A small floor robot rests its nose on one swivelling roller. This part carries the roller and turns with it. Heights are from the floor; the swivel axis is the other datum.

- The roller is 22 mm in diameter and 18 mm wide over its hub. Its tread is 17.4 mm wide and crowned: 22 mm across in the middle and 17.6 mm at its edges. It turns on a fixed 3 mm steel axle, 24 mm long, at height 11 mm, 7 mm behind the swivel axis.
- A 4 mm steel stem comes down from the body on the swivel axis and ends at height 24.9 mm. It turns with this part.
- The body's well is 39 mm across at its mouth, in the body's underside at height 10 mm, and 38.4 mm at its flat roof, at height 32.2 mm. The roof takes the thrust.
- Load: 3 N in normal running, 30 N if the whole robot lands on the roller.
- Hair and grit are everywhere, and nobody oils it.
- 60,000 a year.

The part has to slide on the roof of the well without oil, so I mould it in acetal. Only a small boss, 8.5 mm across, touches the roof. That keeps the friction close to the axis, where the 7 mm trail turns it easily.

The stem is pressed into a 3.91 mm bore over 7.3 mm. The axle is pressed into 2.91 mm holes in two cheeks, each 2.6 mm thick there. At 30 N each hole sees 15 / (3 x 2.6) = 2 MPa, which is small. The cheeks leave about 0.3 mm beside the roller on each side and end 7 mm above the floor.

A cap 36.6 mm across nearly fills the well, with about 1 mm all round, so little hair gets up to the stem. Its wall is 1.8 mm. The mould parts on the cap's rim, and a side pin forms each axle hole.

The model, in FreeCAD:

```python
"""Caster fork."""

import math
import FreeCAD as App
import Part
from FreeCAD import Vector

DRAFT = 0.6
FAR = 200
Z_FLOOR = 10
CASTER_WELL_D = 39
Z_CASTER_ROOF = 32.2
Z_STEM = 40.8
CASTER_D = 22
CASTER_W = 18
TRAIL = 7
CASTER_PIN = 3
STEM_D = 4
STEM_L = 16


def tan(angle):
    return math.tan(math.radians(angle))


def belt(x, *circles):
    """A line drawn tight round circles (y, z, r), anticlockwise, in the plane at x."""

    def on(c, angle):
        a = math.radians(angle)
        return Vector(x, c[0] + c[2] * math.cos(a), c[1] + c[2] * math.sin(a))

    pairs = list(zip(circles, circles[1:] + circles[:1]))
    normals = [math.degrees(math.atan2(b[1] - a[1], b[0] - a[0]) - math.acos((a[2] - b[2]) / math.dist(a[:2], b[:2]))) for a, b in pairs]
    edges = []
    for k, (a, b) in enumerate(pairs):
        sweep = (normals[k] - normals[k - 1]) % 360
        edges.append(Part.Arc(*(on(a, normals[k - 1] + sweep * t) for t in (0, 0.5, 1))).toShape())
        edges.append(Part.LineSegment(on(a, normals[k]), on(b, normals[k])).toShape())
    return Part.Wire(edges)


def drafted_circle(d, z0, z1):
    """A circle extruded up from z0, where it has its size, to z1, narrowing by the draft."""
    return Part.makeCone(d / 2, d / 2 - (z1 - z0) * tan(DRAFT), z1 - z0, Vector(0, 0, z0))


def drafted_slab(width, z0, z1):
    """A slab along y, with its full width at z0, narrowing by the draft to z1."""
    w0 = width / 2
    w1 = w0 - abs(z1 - z0) * tan(DRAFT)
    y = -FAR / 2
    points = [Vector(-w0, y, z0), Vector(w0, y, z0), Vector(w1, y, z1), Vector(-w1, y, z1)]
    return Part.Face(Part.makePolygon(points + points[:1])).extrude(Vector(0, FAR, 0))


FORK_D, Z_FORK, Z_FORK_RIM, CHEEK_X = CASTER_WELL_D - 2.4, Z_CASTER_ROOF - 5, Z_FLOOR + 7.5, CASTER_W / 2 + 0.4

z_axle, d = CASTER_D / 2, FORK_D

cup = drafted_circle(d, Z_FORK_RIM, Z_FORK + 2.2)
cup = cup.cut(drafted_circle(d - 3.6, Z_FORK_RIM, Z_FORK))

outline = belt(-CHEEK_X - 3, (-8, Z_FORK + 1, 2), (TRAIL, z_axle, 4), (TRAIL + 3, Z_FORK + 1, 2))
cheeks = Part.Face(outline).extrude(Vector(2 * (CHEEK_X + 3), 0, 0))
cheeks = cheeks.common(drafted_slab(2 * CHEEK_X + 5.4, Z_FORK + 1, 0))
cheeks = cheeks.cut(drafted_slab(2 * CHEEK_X, 0, Z_FORK + 1))

stem_top = drafted_circle(STEM_D + 4.6, Z_FORK, Z_CASTER_ROOF)
z_boss = Z_STEM - STEM_L
stem_boss = Part.makeCylinder((STEM_D + 4.6) / 2, Z_FORK - z_boss, Vector(0, 0, z_boss))

fork = cup.fuse(cheeks).fuse(stem_top).fuse(stem_boss).removeSplitter()

stem_hole = Part.makeCylinder((STEM_D - 0.09) / 2, Z_CASTER_ROOF)
pin_hole = Part.makeCylinder((CASTER_PIN - 0.09) / 2, 2 * FAR, Vector(-FAR, TRAIL, z_axle), Vector(1, 0, 0))
fork = fork.cut(stem_hole).cut(pin_hole).removeSplitter()

result = fork
Part.show(result)
```
